This underside of a 17 g toy quadcopter stands on the floor (z 0, nose +y) and holds four 6 mm motors at x and y ±16 from z 2.5, with 0.45 mm leads, and a 14 x 20 x 6 mm cell centred at (0, -0.8) from z 3.3, with a delicate 9.2 x 2 mm strip behind. A circuit board lies on its rim at z 12; below that, a 4.25 mm wide charge socket opens aft, a 6.7 mm long switch faces right at y -4, and at each arm's tip a lamp, 3.65 mm out from the motor's axis, must shine through the wall. The canopy sends 2.75 mm spigots to z 9.4 at (±9.4, 7.7) and (±7.4, -13) for 1.2 x 5 mm screws, and has two catches a motor, square to its arm (47° forward of x in front, 25° back behind), 3.1 mm wide, 5.8 mm out, up to z 14.15. It must survive 1.5 m falls; 200,000 a year.

Catches that close once and survive falls call for a tough plastic that bends, so I mould it in polypropylene with a 0.7 mm wall.

Two loops at each motor snap over the catches by 0.6 mm. Their legs are 0.82 mm thick, and a groove 2.3 mm deep frees them from the cup. They bend over 4.75 mm at 1.5 x 0.82 x 0.6 / 4.75² = 3.3 % strain; without the groove it would be 12 %.

Each motor stands on three stepped ribs, whose crush ridges are 0.1 mm tight on the can so that it can't turn. About 0.6 mm between can and cup lets the leads climb.

Flat walls hold the cell with 0.3 mm of play and stop short of the strip. Each screw head bears on a 1 mm web at z 8.1, under a socket for the spigot. Slots, vents and flank openings run out through the underside, and the tail window and the switch's notch run up to the rim, so the tool needs no slides.

The part in build123d (millimetres):

```python
"""Lower shell."""

import functools
import math
from itertools import accumulate
from build123d import *

POD = 16
FRONT_ARM, REAR_ARM = 47, -25
PODS = {"front left": (-POD, POD, 180 - FRONT_ARM), "front right": (POD, POD, FRONT_ARM), "rear right": (POD, -POD, REAR_ARM), "rear left": (-POD, -POD, 180 - REAR_ARM)}
SCREWS = [(side * x, y) for x, y in ((9.4, 7.7), (7.4, -13)) for side in (-1, 1)]  # inboard of the arms' necks
DRAFT = 1.5
PLAN = [(-2, -20.4), (0, -18.6), (2.2, -17.1), (4.2, -16.3), (6.3, -15.8), (8.4, -15.5), (10, -15.7), (11.3, -16.6), (12.5, -18.1), (14.5, -19.5), (17.5, -19.4),
        (19.6, -16.5), (18.4, -13.2), (15.5, -12.2), (13.3, -12.1), (11.3, -11.8), (10.1, -10.6), (9.9, -8.6), (10.2, -6.5), (10.5, -4), (10.3, -1.8), (9.9, 0.3),
        (9.8, 2.2), (10.4, 4.2), (11.7, 7), (13.3, 9.5), (14.8, 10.9), (16.6, 11.9), (18.8, 13.5), (19.6, 16.8), (17.5, 19.4), (14, 19.2), (12.1, 17.3),
        (11, 15.2), (10.3, 13.3), (9.7, 11.9), (9, 11.5), (8.3, 11.9), (7.1, 12.7), (5, 13.3), (2.2, 13.7), (0, 14), (-2, 14.3)]
SHOULDER_ANGLES, RUN_OUT = (6, 24, 43, 62, 80), 0.4  # the shells' round edges, and how far they run out through the top
BOARD_Z, BOARD_T = 12, 1
BOARD_TOP = BOARD_Z + BOARD_T
SPIGOT_HOLE = 2.85
RIM_INSET = 0.15  # the board's edge stands proud of both shells
POD_R = 4.4
TAB_REACH = 5.8
TAB_H = 1.15  # thick enough to fill in ABS
SPIGOT_END = 9.4
SHELL_WALL, BILGE_R = 0.7, 1.8
ARM_DEPTH, BELLY_DEPTH, TAIL_LIFT = 3.8, 9.4, 3
FOOT_R, CUP_DRAFT = 2.2, 0.6
GATE_POD, GATE_WELL_R, GATE_WELL_DEPTH = "front right", 4, 0.12  # a hollow in one sole for the gate's mark
SLOT_W, SLOT_TOP, SLOT_FROM = 1.5, 6.2, 2.7
CATCH = 0.6  # legs thick enough to fill in PP spring back from no more, so the bars stand out to the tabs' noses
LATCH_PLAY = 0.3  # a spread loop's bar dips, and must still pass over its tab
LOOP_IN = TAB_REACH - CATCH
LOOP_OUT, LOOP_W, LOOP_GAP, LOOP_EDGE_R = LOOP_IN + 0.75, 7.1, 4.9, 0.2
RELIEF_DEPTH, ARM_HALF_W = 2.3, 3  # behind the loops' legs and clear of the arm, so that they bend over nearly all their length
LOOP_FOOT, BAR_Z = 8.9, BOARD_TOP + TAB_H + LATCH_PLAY
LOOP_TOP = BAR_Z + 0.85
WINDOW_W, WINDOW_SILL, WINDOW_Y = 5.6, 6.8, -14
VENT_X, VENT_Y, VENT_ANGLE, VENT_W, VENT_TOP = 5.6, -14.3, -12, 2.9, 6.1
FLANK_X, FLANK_Y, FLANK_L, FLANK_TOP = 7.6, -0.8, 8.6, 5.6
BOSS_D, HEAD_BORE, SCREW_CLEAR, SCREW_Z, WEB_T = 4.2, 2.6, 1.4, 8.1, 1
TIE_T, TIE_REACH, TIE_ANGLES = 1, 4, (96, 37)  # a web ties each boss, front and rear, across the arm's root
RIB_T, RIB_TOP, STEP_W = 0.7, 5.6, 1.4
RIB_ANGLES = (90, 210, 330)  # the first two fence the leads' way, from the slot to the arm
BAY_PLAY, BAY_TOP, BAY_WALL, BAY_LEAD = 0.3, 8, 0.8, 0.3  # the walls round the cell
RIDGE_R, MOTOR_GRIP = 0.25, 0.2  # crush ridges on the ribs, and how tight they are on the can's diameter
POCKET_W, POCKET_H, POCKET_SKIN = 1.8, 1, 0.25  # the lamps shine through the skin of their pockets
MOTOR_D, MOTOR_L, MOTOR_Z, MOTOR_PLAY = 6, 14, 16.5, 0.2
CELL_W = 14
CELL_L = 20
CELL_Y = -0.8
CELL_END_R = 0.7
CELL_Z = BOARD_Z - BELLY_DEPTH + SHELL_WALL
TAPE_W = 9.2
TAPE_L = 2
SWITCH_W = 2.6
SWITCH_H = 1.4
SWITCH_X = 8.1
SWITCH_Y = -4
SWITCH_NOTCH = 8.6
POD_PLACES = [Location((x, y, 0), heading) for x, y, heading in PODS.values()]


def lean(height, angle=DRAFT):
    return height * math.tan(math.radians(angle))


def ease(t):
    t = min(max(t, 0), 1)
    return t ** 3 * (10 - 15 * t + 6 * t * t)


def from_pod(x, y):
    return math.hypot(abs(x) - POD, abs(y) - POD)


def keel(x, y):
    """Depth of the lower shell under the board: a flat belly that sweeps up along each arm."""
    start, run = (2, 12) if y > 0 else (3.2, 6.5)
    return ARM_DEPTH + (BELLY_DEPTH - ARM_DEPTH) * ease((from_pod(x, y) - start) / run) - TAIL_LIFT * ease((-13.5 - y) / 7) * ease(1.1 - abs(x) / 6)


@functools.cache
def plan():
    """The half plan as a curve, and stations on it: (parameter, point, inward direction)."""
    knots = [0, *accumulate(math.dist(a, b) for a, b in zip(PLAN, PLAN[1:]))]
    curve = Edge.make_spline([Vector(p) for p in PLAN], parameters=knots)
    places = [0, *(t for a, b in zip(knots, knots[1:]) for t in ((a + b) / 2, b))]
    points = [Vector(curve.geom_adaptor().Value(t)) for t in places]
    return curve, [(t, p, Vector(0, 0, 1).cross(curve.tangent_at(p))) for t, p in zip(places, points)]


def sculpted(height, rim, side, angle, edge_r, wall=0):
    """Fuselage and arms, above (side 1) or below the rim: a drafted wall on the plan and a round shoulder are lofted through contours,
    trim a slab whose top is the height's surface, and are mirrored. With wall: the room inside."""
    def level(x, y):
        slope = math.hypot(height(x + 0.5, y) - height(x - 0.5, y), height(x, y + 0.5) - height(x, y - 0.5))
        return height(x, y) - wall * math.hypot(1, slope)

    def contour(inset, drop=None):
        """The plan drawn in by inset and the draft, drop under the top; without drop, the wall's foot."""
        points = []
        for _, p, inward in plan()[1]:
            h = -2 if drop is None else level(*tuple(p + inward * (RIM_INSET + wall))[:2]) - radius
            q = p + inward * (RIM_INSET + wall + lean(h, angle) + inset)
            points.append(Vector(q.X, q.Y, rim + side * (h if drop is None else level(q.X, q.Y) - drop)))
        return Wire([Edge.make_spline(points, parameters=[t for t, _, _ in plan()[1]])])

    radius, run_out_angle = edge_r - wall, 25 if wall else 10
    turns = [math.radians(a * (100 - run_out_angle) / 90) for a in SHOULDER_ANGLES]
    steps = [(radius * (math.cos(turns[0]) - math.cos(t)), radius * (math.sin(turns[-1]) - math.sin(t))) for t in turns]
    contours = [contour(*step) for step in steps] + [contour(steps[-1][0] + RUN_OUT, -lean(RUN_OUT, run_out_angle))]
    flank = Shell([*Shell.make_loft([contour(0), contours[0]], ruled=True).faces(), *Shell.make_loft(contours).faces()])
    across = list(range(-2, 24))
    top = Shell.make_loft([Wire([Edge.make_spline([Vector(x, y, rim + side * level(x, y)) for x in across], parameters=across)]) for y in range(-23, 24)]).face()
    slab = Solid.extrude(top, (0, 0, -side * 14)) & Solid.make_box(22, 44, 11, Plane((0, -22, rim - 0.5 if side > 0 else rim - 10.5)))
    half = min(slab.split(flank, keep=Keep.ALL), key=lambda piece: piece.bounding_box().size.X)
    return half.fuse(half.mirror(Plane.YZ))


def turned(points, corner=None, radius=0):
    """A body of revolution about z from (r, z) points, with one corner rounded."""
    with BuildPart() as body:
        with BuildSketch(Plane.XZ) as profile:
            Polygon(*points, align=None)
            if radius:
                fillet(profile.vertices().sort_by_distance((*points[corner], 0))[0], radius)
        revolve(axis=Axis.Z)
    return body.part


def at_pods(shape):
    return [place * shape for place in POD_PLACES]


def at_screws(shape):
    return [Pos(x, y) * shape for x, y in SCREWS]


def pin(d, start, end):
    """A drafted round of diameter d at its tip (end), growing toward start."""
    return turned([(0, start), (d / 2 + lean(abs(end - start), 0.6), start), (d / 2, end), (0, end)])


def cup(wall=0):
    top = BOARD_Z + 1
    return turned([(0, wall), (POD_R - wall - lean(BOARD_Z - wall, CUP_DRAFT), wall), (POD_R - wall + lean(1, CUP_DRAFT), top), (0, top)], 1, FOOT_R - wall)


@functools.cache
def loops():
    """The two snap loops of a pod: a band round the cup with a lead-in for the tabs, cut to an arch and rounded outside."""
    low, high = LOOP_FOOT - 1, LOOP_TOP + 0.4
    with BuildPart() as pair:
        with BuildSketch(Plane.XZ):
            with BuildLine():
                outside = ThreePointArc((LOOP_OUT - 0.1, low), (LOOP_OUT + 0.03, BOARD_Z), (LOOP_OUT - 0.1, high))
                Polyline(outside @ 1, (LOOP_IN + 0.35, high), (LOOP_IN, LOOP_TOP - 0.5), (LOOP_IN - 0.04, BOARD_Z), (POD_R - 0.3, BOARD_Z), (POD_R - 0.3, low), outside @ 0)
            make_face()
        revolve(axis=Axis.Z)
        with BuildSketch(Plane.XZ) as arch:
            half = [(LOOP_GAP / 2, BAR_Z), (LOOP_GAP / 2 + lean(BAR_Z - LOOP_FOOT), LOOP_FOOT), (LOOP_W / 2 - 0.05, LOOP_FOOT), (LOOP_W / 2, BOARD_Z), (LOOP_W / 2 - 0.2, LOOP_TOP)]
            Polygon(*half, *[(-x, z) for x, z in half[::-1]], align=None)
            fillet(arch.vertices().filter_by_position(Axis.Y, LOOP_FOOT, BOARD_Z - 1), 0.4)
            fillet(arch.vertices().filter_by_position(Axis.Y, BAR_Z - 0.1, BAR_Z + 0.1), 0.3)
            fillet(arch.vertices().group_by(Axis.Y)[-1], 0.9)
        extrude(amount=LOOP_OUT + 1, both=True, mode=Mode.INTERSECT)
        fillet(pair.faces().filter_by(lambda face: all(math.hypot(v.X, v.Y) > LOOP_OUT - 0.15 for v in face.vertices())).edges(), LOOP_EDGE_R)
    return pair.part


@functools.cache
def shell_skin():
    """The lower shell's outside as one solid."""
    with BuildPart() as skin:
        add(sculpted(keel, BOARD_Z, -1, DRAFT, BILGE_R))
        add(at_pods(cup()))
        split(bisect_by=Plane.XY.offset(BOARD_Z), keep=Keep.BOTTOM)
        add(at_pods(loops()))
        with Locations((*PODS[GATE_POD][:2], GATE_WELL_DEPTH - GATE_WELL_R)):
            Sphere(GATE_WELL_R, mode=Mode.SUBTRACT)
    return skin.part


def motor_ribs():
    """Three stepped ribs in a cup: the motor stands on the steps, and a ridge on each rib grips it against turning."""
    foot, r = MOTOR_Z - MOTOR_L, (MOTOR_D + MOTOR_PLAY) / 2
    ridge = turned([(0, foot), (RIDGE_R + 0.01, foot), (RIDGE_R, RIB_TOP - 1), (0.05, RIB_TOP - 0.4), (0, RIB_TOP - 0.4)])
    with BuildPart() as rib:
        with BuildSketch(Plane.XZ):
            Polygon((r - STEP_W - 0.1, 0), (POD_R, 0), (POD_R, RIB_TOP + 0.5), (r + 0.4, RIB_TOP), (r + 0.02, RIB_TOP - 0.6), (r, foot), (r - STEP_W, foot), align=None)
        extrude(amount=RIB_T, both=True)
        with BuildSketch(Plane.YZ):
            Trapezoid(RIB_T + 2 * lean(RIB_TOP, 1), RIB_TOP + 1, 89, align=(Align.CENTER, Align.MIN))
        extrude(amount=2 * POD_R, mode=Mode.INTERSECT)
        with Locations(((MOTOR_D - MOTOR_GRIP) / 2 + RIDGE_R, 0)):
            add(ridge)
    return [Rot(0, 0, angle) * rib.part for angle in RIB_ANGLES]


def cell_bay():
    """Flat walls round the pouch, with a lead-in, and ribs behind them. They are open at the flanks' openings and at the protection strip, which nothing touches."""
    width, length, low = CELL_W + 2 * BAY_PLAY, CELL_L + 2 * BAY_PLAY, CELL_Z - 0.5
    gap = FLANK_L + 0.8
    with BuildPart() as bay:
        with BuildSketch(Plane((0, CELL_Y, low))):
            RectangleRounded(width + 2 * BAY_WALL, length + 2 * BAY_WALL, BAY_WALL)
            with Locations((0, -gap / 2)):
                Rectangle(width + 7, BAY_WALL, align=(Align.CENTER, Align.MAX))
            with Locations((0, length / 2)):
                with GridLocations(CELL_W / 3, 0, 2, 1):
                    Rectangle(BAY_WALL, 4.5, align=(Align.CENTER, Align.MIN))
            RectangleRounded(width, length, BAY_PLAY, mode=Mode.SUBTRACT)
            with Locations((0, FLANK_Y - CELL_Y)):
                Rectangle(2 * width, gap, mode=Mode.SUBTRACT)
            with Locations((0, -length / 2)):
                Rectangle(TAPE_W + 2 * BAY_PLAY, 2 * TAPE_L, mode=Mode.SUBTRACT)
        extrude(amount=BAY_TOP - low, taper=0.6)
        with BuildSketch(Plane((0, CELL_Y, BAY_TOP - 2 * BAY_LEAD))):
            RectangleRounded(width, length, BAY_PLAY)
        extrude(amount=3 * BAY_LEAD, taper=-30, mode=Mode.SUBTRACT)
    return list(bay.solids())


def screw_bosses():
    """The four bosses, each with its web to the far wall of the arm, and flattened where the cell passes."""
    with BuildPart() as boss:
        with BuildSketch(Plane.YZ):
            Trapezoid(TIE_T + 2 * lean(BOARD_Z, 0.6), BOARD_Z, 89.4, align=(Align.CENTER, Align.MIN))
        extrude(amount=TIE_REACH)
        add(pin(BOSS_D, 0, BOARD_Z))
    with BuildPart() as bosses:
        with Locations(*[Location((x, y, 0), 90 + math.copysign(1, x) * (TIE_ANGLES[y < 0] - 90)) for x, y in SCREWS]):
            add(boss.part)
        with BuildSketch(Plane((0, CELL_Y, 0))):
            RectangleRounded(CELL_W + 2 * BAY_PLAY, CELL_L + 2 * BAY_PLAY, CELL_END_R + BAY_PLAY)
        extrude(amount=BOARD_Z + 1, taper=-0.6, mode=Mode.SUBTRACT)
    return list(bosses.solids())


@functools.cache
def shell_room():
    """The hollow of the lower shell, less its bosses and ribs, with the sockets for the canopy's spigots."""
    with BuildPart() as room:
        add(sculpted(keel, BOARD_Z, -1, DRAFT, BILGE_R, SHELL_WALL))
        add(at_pods(cup(SHELL_WALL)))
        add(screw_bosses() + cell_bay() + [r for rib in motor_ribs() for r in at_pods(rib)], mode=Mode.SUBTRACT)
        add(at_screws(pin(SPIGOT_HOLE, BOARD_Z + 0.5, SCREW_Z + WEB_T)))
    return room.part


def leg_reliefs():
    """Round-bottomed grooves between a cup and the legs of its loops."""
    inner, outer, low = POD_R + 0.02, LOOP_IN - 0.04, BOARD_Z - RELIEF_DEPTH
    with BuildPart() as grooves:
        with BuildSketch(Plane.XZ) as groove:
            Polygon((inner, BOARD_Z), (inner + 0.03, low), (outer - 0.03, low), (outer, BOARD_Z), align=None)
            fillet(groove.vertices().group_by(Axis.Y)[0], 0.32)
        revolve(axis=Axis.Z)
        with Locations((0, 0, BOARD_Z)):
            Box(LOOP_W + 0.1, 4 * POD_R, 4 * RELIEF_DEPTH, mode=Mode.INTERSECT)
            Box(LOOP_W, 2 * ARM_HALF_W, 4 * RELIEF_DEPTH, align=(Align.MAX, Align.CENTER, Align.CENTER), mode=Mode.SUBTRACT)
    return grooves.part


def rim_notches():
    """Notches that are open to the rim: the charge window, the switch's notch, the legs' reliefs and a pocket for the lamp at each tip."""
    with BuildPart() as pocket:
        add(pin(2 * (POD_R - POCKET_SKIN), BOARD_Z + 0.5, BOARD_Z - POCKET_H))
        with Locations((POD_R, 0, BOARD_Z)):
            Box(2.6, POCKET_W, 4 * POCKET_H, mode=Mode.INTERSECT)
    with BuildPart() as notches:
        with BuildSketch(Plane.XZ.offset(-WINDOW_Y)) as window:
            with Locations((0, WINDOW_SILL)):
                Trapezoid(WINDOW_W + 0.2, BOARD_Z + 0.5 - WINDOW_SILL, 90 - DRAFT, rotation=180, align=(Align.CENTER, Align.MAX))
            fillet(window.vertices().group_by(Axis.Y)[0], 0.6)
        extrude(amount=6)
        with Locations((SWITCH_X, SWITCH_Y, BOARD_Z - SWITCH_H - 0.2)):
            Box(SWITCH_W + 1, SWITCH_NOTCH, SWITCH_H + 0.7, align=(Align.MIN, Align.CENTER, Align.MIN))
        add(at_pods(pocket.part) + at_pods(leg_reliefs()))
    return list(notches.solids())


def arch(start, width, top, radius, length):
    """An opening that is formed from below, from x = start outward: drafted all round, with a rounded head."""
    with BuildPart() as opening:
        with BuildSketch(Plane.YZ.offset(start - 1)) as shape:
            with Locations((0, -1)):
                Trapezoid(width + 2 * lean(top), top + 1, 90 - DRAFT, align=(Align.CENTER, Align.MIN))
            fillet(shape.vertices().group_by(Axis.Y)[-1], radius)
        extrude(amount=length + 1)
        split(bisect_by=Plane((start, 0, 0), z_dir=(1, 0, -lean(1, 3))))
    return opening.part


def shell_openings():
    """Slots in the feet, vents beside the tail, openings low in the flanks, and the screws' counterbores."""
    slot = arch(SLOT_FROM, SLOT_W - 0.1, SLOT_TOP, 0.55, 2.6)
    vent = arch(0, VENT_W, VENT_TOP, 0.4, 3)
    flank = arch(FLANK_X, FLANK_L, FLANK_TOP, 0.4, 4)
    bore = turned([(0, 0), (HEAD_BORE / 2 + lean(SCREW_Z, 1), 0), (HEAD_BORE / 2, SCREW_Z), (SCREW_CLEAR / 2 + 0.02, SCREW_Z), (SCREW_CLEAR / 2, SPIGOT_END + 0.3), (0, SPIGOT_END + 0.3)])
    return [*(s for angle in (0, 120, 240) for s in at_pods(Rot(0, 0, angle) * slot)),
            *(Location((side * VENT_X, VENT_Y, 0), side * VENT_ANGLE - 90) * vent for side in (-1, 1)),
            *(Pos(0, FLANK_Y) * Rot(0, 0, angle) * flank for angle in (0, 180)), *at_screws(bore)]


with BuildPart() as shell:
    add(shell_skin())
    add(shell_room(), mode=Mode.SUBTRACT)
    add(rim_notches() + shell_openings(), mode=Mode.SUBTRACT)

result = shell.part
```
